The rear edge of a truck's sheet-metal side cover needs a firm point high up. The nearest structure is an upright plate whose outer face is 234 mm from the truck's centreline. The cover's side has its inner face at 348 mm. Its 2 mm back flange covers the distance from 286 to 350 mm, with its inner face 2 mm ahead of the body's back, and is held at 318 mm from the centreline and 820 mm above the floor. A lifting frame moves below, and its eye bolts reach 794 mm. People lean on the cover, so allow 300 N in any direction at the fixing. One is needed on each side, 300 a year in all.

A flat bracket does this job: 12 mm S235, laser-cut and welded edge-on to the upright. It lies level at 814 to 826 mm, 20 mm above the lifting frame's eye bolts.

The 12 mm thickness lets me tap an M5 hole straight into the back edge, so the cover's flange screws on from behind with no nut or bent tab. The hole is blind, about 15 mm deep from the back of the body, and the plate is still nearly 29 mm wide there.

The stay tapers from 40 mm at the upright to 26 mm at the tip, following the bending moment. With 300 N pressing down at the screw, 84 mm out, the root sees 25 N m and 26 MPa. The tip stops 10 mm short of the cover's side, so it never touches the sheet.

The part in CadQuery (millimetres):

```python
"""Back stay."""

from math import radians, tan
import cadquery as cq

HALF_W = 350
SKIN = 2
RETURN_Y = 286  # inner edge of the white covers' back flanges, too near the fork frame for a finger
PLATE = 12
UPRIGHT_Y = 222
OUTSIDE_Y = UPRIGHT_Y + PLATE
BACK_STAY_Z = 820
PITCH = {3: 0.5, 4: 0.7, 5: 0.8, 6: 1, 8: 1.25, 10: 1.5, 12: 1, 16: 2, 20: 1.5}
TAP_DRILL = {d: round(d - pitch, 1) for d, pitch in PITCH.items()}


def tap_blind(body, d, length, seat):
    """The thread runs two pitches past the screw's tip, the tap drill three more."""
    pitch = PITCH[d]
    thread, core = length + 2 * pitch, TAP_DRILL[d]
    drilled = thread + 3 * pitch
    tip = drilled + core / 2 * tan(radians(31))
    hole = (
        cq.Workplane("XY", origin=seat)
        .polyline([
            (0, 0),
            (0, d / 2),
            (-thread, d / 2),
            (-thread, core / 2),
            (-drilled, core / 2),
            (-tip, 0),
        ])
        .close()
        .revolve(360, (0, 0), (1, 0))
    )
    return body.cut(hole)


RETURN_SCREW_Y = (RETURN_Y + HALF_W) / 2
RETURN_SCREW_D, RETURN_SCREW_LENGTH = 5, 10  # every screw and stud has a nylon locking patch on its thread

stay = (
    cq.Workplane("XY", origin=(0, 0, BACK_STAY_Z - PLATE / 2))
    .polyline([(-42, -OUTSIDE_Y), (-28, 12 - HALF_W), (-SKIN, 12 - HALF_W), (-SKIN, -OUTSIDE_Y)])
    .close()
    .extrude(PLATE)
    .edges("|Z")
    .edges("<Y")
    .fillet(4)
)
stay = tap_blind(stay, RETURN_SCREW_D, RETURN_SCREW_LENGTH, (0, -RETURN_SCREW_Y, BACK_STAY_Z))

result = stay
```
